The leads of a robot's last two motors twist by 180° each way along the hollow forearm, and at its far end they must be tied down so that the twist goes no further. Two ledges in the casting offer M4 threads 46 mm apart, in a pocket 20 by 58 mm that is open above; the bundle crosses at right angles to the line between them, 7 mm off its middle, and is held by an ordinary cable tie up to 4 mm wide. Only the pull of the leads acts on it. The robot needs one, 800 a year.

This is a bridge between two screws with an anchor for a tie, so a strip of 2 mm mild steel sheet is enough. It is 56 by 12 mm and fits the pocket with 1 mm to spare at each end. The two 4.5 mm holes are 46 mm apart.

The tie passes through two slots, 10 mm apart and centred 7 mm off the middle, where the bundle crosses. It loops round the 7.5 mm of metal between them. Each slot is 5.5 mm long and 2.5 mm wide, which lets a 4 mm tie through and leaves 3.25 mm of strip on either side.

Cut by laser, the strip would have sharp edges that saw at the tie and leads as they work, so it is tumbled before it is zinc-plated.

The model, in build123d:

```python
"""Tie bar."""

from build123d import *

SHEET = 2
CLEAR = {3: 3.4, 4: 4.5, 5: 5.5, 6: 6.6, 8: 9, 10: 11, 16: 17.5}
TIE_BAR_HOLES = 46
TIE_Z = -7


def grid(length, width, about=(0, 0)):
    return [(about[0] + x, about[1] + y) for x in sorted({-length / 2, length / 2}) for y in sorted({-width / 2, width / 2})]


UP = (0, 0, 1)


def pierced(outline, *holes):
    """A flat outline less its holes, each given as (diameter or sketch, points)."""
    with BuildSketch() as flat:
        add(outline)
        for size, points in holes:
            with Locations(points):
                if isinstance(size, Sketch):
                    add(size, mode=Mode.SUBTRACT)
                else:
                    Circle(size / 2, mode=Mode.SUBTRACT)
    return flat.sketch


def rounded(length, width, radius, at=(0, 0)):
    with BuildSketch() as shape:
        with Locations(at):
            RectangleRounded(length, width, radius)
    return shape.sketch


def slot(d, travel, angle=0):
    with BuildSketch() as shape:
        SlotCenterToCenter(travel, d, rotation=angle)
    return shape.sketch


flat = pierced(rounded(12, TIE_BAR_HOLES + 10, 3), (CLEAR[4], grid(0, TIE_BAR_HOLES)), (slot(2.5, 3), grid(0, 10, (0, TIE_Z))))
thickness = SHEET

with BuildPart() as piece:
    extrude(flat, amount=thickness, dir=UP)

result = piece.part
```
